- Joins an ion source to its vacuum chamber. It is fitted last, from outside, over parts already in place.
- Chamber port: CF250, for a standard flange 305 mm across and 26 mm thick, with 32 M8 bolts on 284 mm and a knife edge on 267.5 mm in a 273.1 mm recess.
- Source plate: 240 mm across, on the vacuum side. It carries half of a CF200 joint: knife edge on 216.9 mm, copper gasket 2 mm thick, and 24 M8 threads on 188 mm, inside the seal.
- Air-side can, to pass through: 165 mm across, 169.8 mm over its screw heads.
- Air face: a bracket takes four M5 screws on 236 mm, at 45° and every 90°; an M5 earth screw sits 118 mm from the axis at 180°.
- Loads: air pressure on the plate, 3.7 kN, and 330 N·m from the source's weight on a side port.
- Baked at 150 °C; 40 a year.

Both seals must be closed from the air side, so I put both knife edges on the vacuum face of one ring. The outer one follows the CF250 standard. Inside it the face drops by 1.2 mm, and the CF200 recess is cut from that floor, where the source plate comes to rest.

The bore is 172 mm. That passes the can's screw heads with 1.1 mm all round and leaves 3.8 mm of metal inside the 24 bolt holes. These lie in air, within the gasket, so they need no sealing. Air pressure adds only 3,700 / 24 = 154 N to each bolt, and the weight on a side port at most 4 x 330 / (24 x 0.188) = 293 N.

The M5 threads are blind, 8 mm deep from the air face, so they cannot open a leak. The material is 304L, turned in full and then drilled. The knife edges stand 0.65 mm below their faces, which protects them when the ring is laid down.

The model, in build123d:

```python
"""Flange."""

from math import cos, radians, sin, tan
from build123d import *

def polar(r, angle):
    return r * cos(radians(angle)), r * sin(radians(angle))


def angles(n, start):
    return [start + 360 * i / n for i in range(n)]


def bolt_circle(d, n, start=0):
    return [polar(d / 2, a) for a in angles(n, start)]


def at(points, z, down=False):
    return [Pos(x, y, z) * Rot(180 * down, 0, 0) for x, y in points]


PITCH = {2: 0.4, 3: 0.5, 4: 0.7, 5: 0.8, 6: 1, 8: 1.25}
CF_D, CF_T, CF_BORE, CF_TIP, CF_FLOOR, CF_HOLE = 305, 26, 172, 0.65, 1.2, 8.4
CF250 = (273.1, 267.5)
CF200 = (222.2, 216.9, 201.4)
CF_BOLTS = bolt_circle(284, 32, 360 / 64)
SEAL_BOLTS = bolt_circle(188, 24, 7.5)
MATCH_HOLES, MATCH_TAP, EARTH_AT = bolt_circle(236, 4, 45), 8, (-118, 0)


def ring(d, bore, z0, z1):
    return [(bore / 2, z0), (d / 2, z0), (d / 2, z1), (bore / 2, z1)]


def knife_recess(wall, knife, inner=0, z=0, land=0):
    root = z - CF_TIP - ((wall - knife) / 2 - land) * tan(radians(20))
    return [(inner / 2, z - CF_FLOOR), (knife / 2 - 0.2, z - CF_FLOOR), (knife / 2, z - CF_TIP),
            *[(wall / 2 - land, root)] * bool(land), (wall / 2, root), (wall / 2, z), (inner / 2, z)]


CF_RECESS = knife_recess(*CF250)
FLANGE_GROOVE = knife_recess(*CF200, z=-CF_FLOOR)


def closed(outline):
    return Face(Wire.make_polygon([(r, 0, z) for r, z in outline]))


def disc(d, z0, z1, bore=0):
    revolve(closed(ring(d, bore, z0, z1)))


def holes(places, d, depth=None):
    with Locations(*places):
        Hole(d / 2, depth)


def tapped(places, d, depth):
    holes(places, d, depth)
    holes(places, d - PITCH[d], depth + 3 * PITCH[d])


with BuildPart() as part:
    disc(CF_D, -CF_T, 0, CF_BORE)
    revolve(closed(CF_RECESS), mode=Mode.SUBTRACT)
    revolve(closed(FLANGE_GROOVE), mode=Mode.SUBTRACT)
    holes(CF_BOLTS + SEAL_BOLTS, CF_HOLE)
    tapped(at(MATCH_HOLES, -CF_T), 5, MATCH_TAP)  # for the matching unit's bracket
    tapped(at([EARTH_AT], -CF_T), 5, MATCH_TAP)

result = part.part
```
